A drone's 20-litre spray tank is lifted out for filling and has to stand on the ground by itself. It needs four feet, 9,600 a year in all.

The tank is blown in HDPE. The feet go at 97 mm to either side of its centre and 45 mm ahead of and behind it. There the floor slopes by 1 degree, rising away from the centre. At a foot's axis the floor lies 40.8 mm above the bottom of the sump, which must stay at least 10 mm off the ground.

Full, the tank weighs 21.6 kg. Set down hard, at 3 g on two feet first, it loads each with 320 N. The feet stay on for good, must not puncture the tank, and stand in mud and spilt spray.

A foot that stays on for good without a hole in the tank is welded, so it has to be HDPE like the tank. At 9,600 a year it is moulded.

It is a hollow cup with its open rim upward, 56.8 mm high on its axis, which leaves 16 mm under the sump. It tapers from 35 mm at the rim to 29 mm at the ground, so it leaves the mould easily and has its widest ring at the weld. The rim is cut at 1 degree to lie flat on the sloping floor; the feet at the other end are simply turned round.

Wall and bottom are about 2.5 mm, even enough to cool without sinks. Near the tip about 200 mm² carry 320 N, which is 1.6 MPa. The lower edge is rounded to 4 mm.

The model, in CadQuery:

```python
"""Tank foot. Hollow foot; its rim slopes with the tank's floor, to which it is welded.
The origin lies on the foot's axis at its underside, Z up; the rim rises toward +Y, away from the tank's centre.
TANK_Y, FEET and the heights in TANK_LOW and FOOT_Z count from the ground under the middle of the drone."""

import math
import cadquery as cq

SIDES = (1, -1)
DRAFT = 1
TANK_Y = -14
TANK_LOW = dict(half=136, long=86.5, z=(258, 540), corner=8, crown=0, heel=6, edge=16)
FEET = [(97 * x, TANK_Y + 45 * y) for x in SIDES for y in SIDES]
FOOT_D, FOOT_TIP_D, FOOT_Z = 35, 29, 202


def sin(degrees):
    return math.sin(math.radians(degrees))


def cos(degrees):
    return math.cos(math.radians(degrees))


def tan(degrees):
    return math.tan(math.radians(degrees))


FOOT_TOP = TANK_LOW["z"][0] + (FEET[0][1] - TANK_Y) * tan(DRAFT)

h = FOOT_TOP - FOOT_Z + 1
foot = (
    cq.Workplane("XZ")
    .polyline([(0, 0), (FOOT_TIP_D / 2, 0), (FOOT_D / 2, h), (FOOT_D / 2 - 2.5, h), (FOOT_TIP_D / 2 - 2.4, 2.5), (0, 2.5)])
    .close()
    .revolve(360, (0, 0), (0, 1))
)
foot = foot.edges(cq.selectors.NearestToPointSelector((0, 0, 2.5))).fillet(1.5)
foot = foot.faces("<Z").edges().fillet(4)

rim = cq.Plane(origin=(0, 0, h - 1), xDir=(1, 0, 0), normal=(0, -sin(DRAFT), cos(DRAFT)))
foot = foot.cut(cq.Workplane(rim).rect(2 * FOOT_D, 2 * FOOT_D).extrude(10))

result = foot
```
